On the rear deck of an indoor pushing robot, a bought holder with three 18650 cells (75 mm across the robot, 61 along, 19 high; 156 g together) has to stay put through collisions. From the deck's middle, x forward and y left, its centre is at x −15; it takes M2.5 countersunk screws at (5, −18) and (−35, 18), and its leads leave the left end 7 and 13 mm ahead of centre, then drop through a deck opening at x −35.5 to 5.5, y 29 to 47. The deck is 139 mm wide with 20 mm corners, ends at x −81.5 and has M3 threads at (11, ±57) and (−60.5, ±52.5); its window from x 20 forward, its spare holes at (−11, ±57), (−30.5, ±52.5), (−30.5, ±62.5), (−60.5, ±62.5) and (−65.5, ±24) and a 15 x 21 mm switch rim at x −65.5 stay free. The holder may sit up to 14 mm above the deck; 50 a year.

A plate with an upright cradle prints in PETG without support, plate down. The 3 mm plate follows the deck's rear outline and stops at x 20, where the window begins.

The cradle is 62 x 76 mm inside, 0.5 mm a side round the holder. Its 4 mm walls stand 9.4 mm above the holder's seat. The two small screws hold the holder down and, since their countersunk heads centre it, also take a sideways knock first; the walls catch the holder if it shifts by 0.5 mm. Slits part the long walls into corner blocks and tabs.

The seat is a pad 2 mm above the plate. Together they are 5 mm thick, enough for 4 mm threaded inserts.

Both end walls are open for 43 mm. At each opening a 41 x 9 mm slot passes through the plate. The left one takes the holder's leads down, so they needn't bend over a wall. The spare deck holes are carried through at 3.4 mm, and a 17 x 23 mm opening leaves 1 mm round the switch.

CAD program (FreeCAD, mm):

```python
"""Battery bracket. A plate over the rear deck with a cradle for the cell holder; z = 0 is its underside."""

import FreeCAD as App
import Part
from FreeCAD import Vector

AXLE_X = 45.5  # half the wheelbase
CLEAR_D = 3.4
SMALL_INSERT_D = 3.5
EDGE = 0.3  # chamfer on edges that lie on the print bed
LEAD_IN = 0.5
BODY_L = 163
BODY_W = 139
BODY_R = 20
WINDOW_R = 2
MOUNT_PITCH_X, MOUNT_PITCH_Y, MOUNT_Y = 30, 10, 57.5  # four holes over each motor
NOSE_HOLE_X, NOSE_HOLE_Y = 65.5, 24
FLANK_HOLE_X, FLANK_HOLE_Y = 11, 57
DECK_HOLES = [(end * x, side * y) for end in (1, -1) for side in (1, -1) for x, y in [
    *[(AXLE_X + i * MOUNT_PITCH_X / 2, MOUNT_Y + j * MOUNT_PITCH_Y / 2) for i in (1, -1) for j in (1, -1)],
    (NOSE_HOLE_X, NOSE_HOLE_Y), (FLANK_HOLE_X, FLANK_HOLE_Y)]]
PLATE, PLATE_FRONT = 3, 20
CRADLE_L, CRADLE_W, CRADLE_H, CRADLE_WALL = 70, 84, 11.4, 4
CRADLE_X = PLATE_FRONT - CRADLE_L / 2
CRADLE_PAD, CRADLE_R = 2, 1
CRADLE_GAP = 43  # between the corner blocks
SLIT_W, SLIT_PITCH = 3.5, 23.5
SLOT_L, SLOT_W = 41, 9
HOLDER_SCREWS = [(20, -18), (-20, 18)]  # under the outer cells
SWITCH_L = 21
SWITCH_W = 15
SWITCH_X = -NOSE_HOLE_X
SWITCH_ROOM = 1  # round its rim


def box(length, width, height, x, y, z):
    """Box centred on x and y, standing on z."""
    return Part.makeBox(length, width, height, Vector(x - length / 2, y - width / 2, z))


def upright(shape):
    """Vertical edges of a prism."""
    return [e for e in shape.Edges if e.BoundBox.ZLength > 1]


inner_l, inner_w = CRADLE_L - 2 * CRADLE_WALL, CRADLE_W - 2 * CRADLE_WALL

plate = Part.makeBox(BODY_L / 2 + PLATE_FRONT, BODY_W, PLATE, Vector(-BODY_L / 2, -BODY_W / 2, 0))
plate = plate.makeFillet(BODY_R, [e for e in upright(plate) if e.CenterOfMass.x < 0])
plate = plate.makeChamfer(EDGE, [e for e in plate.Edges if e.CenterOfMass.z < 0.01])

# Cradle: corner blocks and two tabs on each long side, round a raised pad
pad = box(inner_l, inner_w, CRADLE_PAD, CRADLE_X, 0, PLATE)
cradle = box(CRADLE_L, CRADLE_W, CRADLE_H, CRADLE_X, 0, PLATE)
cradle = cradle.cut(box(inner_l, inner_w, CRADLE_H, CRADLE_X, 0, PLATE))
cradle = cradle.cut(box(CRADLE_GAP, CRADLE_W, CRADLE_H, CRADLE_X, 0, PLATE))
for i in (-1, 0, 1):
    cradle = cradle.cut(box(CRADLE_L, SLIT_W, CRADLE_H, CRADLE_X, i * SLIT_PITCH, PLATE))
blocks = []
for block in cradle.removeSplitter().Solids:
    outer = [e for e in upright(block)
             if abs(e.CenterOfMass.x - CRADLE_X) > (inner_l + CRADLE_WALL) / 2
             or abs(e.CenterOfMass.y) > (inner_w + CRADLE_WALL) / 2]
    block = block.makeFillet(CRADLE_R, outer)
    top = [e for e in block.Edges if e.CenterOfMass.z > PLATE + CRADLE_H - 0.01]
    blocks.append(block.makeChamfer(LEAD_IN, top))
bracket = plate.multiFuse([pad] + blocks).removeSplitter()

# Slots for the leads, and the deck's holes carried through
cuts = [box(SLOT_L, SLOT_W, PLATE, CRADLE_X, side * (inner_w + SLOT_W) / 2, 0) for side in (1, -1)]
cuts += [Part.makeCylinder(CLEAR_D / 2, PLATE, Vector(x, y, 0)) for x, y in DECK_HOLES if x < PLATE_FRONT]
cuts += [Part.makeCylinder(SMALL_INSERT_D / 2, PLATE + CRADLE_PAD, Vector(CRADLE_X + x, y, 0))
         for x, y in HOLDER_SCREWS]  # for inserts

# Opening through which the main switch stands
window = box(SWITCH_W + 2 * SWITCH_ROOM, SWITCH_L + 2 * SWITCH_ROOM, PLATE, SWITCH_X, 0, 0)
cuts.append(window.makeFillet(WINDOW_R, upright(window)))

result = bracket.cut(cuts).removeSplitter()
Part.show(result)
```
